- Backbone of a stacker's control box. It hangs on the mast, carries the electronics and holds the box's shell.
- Datum: middle of the box's lower back edge. The box is 540 mm wide and 450 mm high, with 2 mm side walls and a 3 mm top and floor.
- Mast: four M8 screws at y = ±230, heights 78 and 408 mm.
- The shell slides on from the front. Its top and floor each have three M4 screws, 21 mm ahead of the datum at y = 0 and ±180. Two M4 button heads, 7.6 mm across and 2.2 mm high, stand on the inside of its wall at y = −268, 24 mm ahead of the datum at heights 11 and 24 mm; they hold the pendant's holder.
- Computer: four M4 on 190 x 110 mm about (105, 275). Top-hat rail: M4 at y = ±178, height 150. Circuit board: four M3 on 120 x 80 mm about (−115, 310).
- Sensor cable: M12 gland at (72.5, 355).
- The complete box weighs about 39 kg.
- 150 a year.

The electronics should be wired before the shell closes round them, so the computer, the rail and the circuit board all mount on this one plate. It is laser-cut from 4 mm sheet steel and folded into a shallow channel. The steel is DD11, hot-rolled for folding and pickled for the paint; DC01, its cold-rolled counterpart, is normally stocked only up to 3 mm.

The lips at top and bottom are 32 mm deep. They lie just inside the shell's top and floor, 443 mm apart outside, and have the M4 threads for its screws. They also stiffen the plate across its width. It is 535 mm wide, which leaves 0.5 mm on each side so that the shell slides on.

In height it has the same play. The shell's top and floor are 444 mm apart inside, and on lips 444 mm apart the paint alone could make it jam. At 443 mm there is 0.5 mm at each lip, and the screws draw the shell's top and floor onto them. The lower lip has a notch in its front corner at the y = −267.5 end, 4 mm along the width and 16 mm back from the front edge. The lower screw head of the pendant's holder passes there. It reaches down to a height of 7.2 mm and the lip's upper face is at 7.5 mm, so it would strike a lip without the notch. The notch clears it by 2.3 mm along the width and 4.2 mm at the back.

Four millimetres suits the threads: M3 and M4 hold directly in the plate, with no nuts behind it against the mast. The four 9 mm holes for the M8 screws are near the corners, 460 x 330 mm apart, so the overhanging box pulls on them only lightly. A 12.3 mm hole takes the gland.

CAD program (FreeCAD, mm):

```python
"""Box back."""

import FreeCAD as App
import Part
from FreeCAD import Vector

HEAVY = 20
ROLLER_WIDTH = 36
STUB_COLLAR = 4
TIE_Z = (810, 1435, 1765)
CHAIN_Y = 125
HANGER_Y = CHAIN_Y - ROLLER_WIDTH / 2 - STUB_COLLAR
PULLEY_WIDTH = 20
PULLEY_Y = HANGER_Y - HEAVY - 0.5 - PULLEY_WIDTH / 2
SENSOR_CABLE_Z = 1712
THIN, SHEET = 3, 2
BACK_T = 4
BOX_Z = 1357
BOX_HALF = 270
BOX_HEIGHT = 450
BOX_SCREW_Y = 230
BOX_LIP = 32
LIP_SCREW_X = -21
LIP_SCREW_Y = (-180, 0, 180)
LIP_NOTCH = (16, 4)  # back from the lower lip's front edge, and along the width; a screw head of the pendant's holder passes there
COMPUTER_AT, COMPUTER_HOLES, RAIL_Z, DIN_LENGTH = (105, 275), (190, 110), 150, 380
BOARD_AT = (-115, 310)
BOARD_HOLES = (120, 80)
SIDES = (-1, 1)
CLEAR = {3: 3.4, 4: 4.5, 5: 5.5, 6: 6.6, 8: 9, 10: 11, 12: 13.5, 16: 17.5}


def four(sizes, middle=(0, 0)):
    return [(middle[0] + a * sizes[0] / 2, middle[1] + b * sizes[1] / 2) for a in SIDES for b in SIDES]


def bend_edges(shape, x):
    """The edges along the width at x."""
    return [e for e in shape.Edges if abs(e.CenterOfMass.x - x) < 1e-6 and abs(e.CenterOfMass.y) < 1e-6]


def back_holes(d, spots):
    """Cylinders through the back, at (y, z)."""
    return [Part.makeCylinder(d / 2, BACK_T, Vector(0, u, v), Vector(-1, 0, 0)) for u, v in spots]


BOX_SCREWS = [(side * BOX_SCREW_Y, z) for z in TIE_Z[1:] for side in SIDES]
LIP_SCREWS = [(LIP_SCREW_X, y) for y in LIP_SCREW_Y]
DIN_SCREWS = [(side * (DIN_LENGTH / 2 - 12), RAIL_Z) for side in SIDES]

y = BOX_HALF - SHEET - 0.5
low, high = THIN + 0.5, BOX_HEIGHT - THIN - 0.5  # the shell has the same play at the lips as at the sides

section = [
    (-BOX_LIP, low), (0, low), (0, high), (-BOX_LIP, high),
    (-BOX_LIP, high - BACK_T), (-BACK_T, high - BACK_T), (-BACK_T, low + BACK_T), (-BOX_LIP, low + BACK_T),
]
points = [Vector(u, -y, v) for u, v in section]
plate = Part.Face(Part.makePolygon(points + points[:1])).extrude(Vector(0, 2 * y, 0))
plate = plate.makeFillet(2 * BACK_T, bend_edges(plate, 0))
plate = plate.makeFillet(BACK_T, bend_edges(plate, -BACK_T))

notch_x, notch_y = LIP_NOTCH[0] - BOX_LIP, LIP_NOTCH[1] - y
cuts = [Part.makeBox(notch_x + BOX_LIP + 1, notch_y + y + 1, 2 * BACK_T, Vector(-BOX_LIP - 1, -y - 1, 0))]
cuts += [Part.makeCylinder(4 / 2, BOX_HEIGHT, Vector(u, v, 0)) for u, v in LIP_SCREWS]
cuts += back_holes(CLEAR[8], [(u, z - BOX_Z) for u, z in BOX_SCREWS])
cuts += back_holes(4, four(COMPUTER_HOLES, COMPUTER_AT) + DIN_SCREWS)
cuts += back_holes(3, four(BOARD_HOLES, BOARD_AT))
cuts += back_holes(12.3, [(PULLEY_Y, SENSOR_CABLE_Z - BOX_Z)])

result = plate.cut(cuts).removeSplitter()
Part.show(result)
```
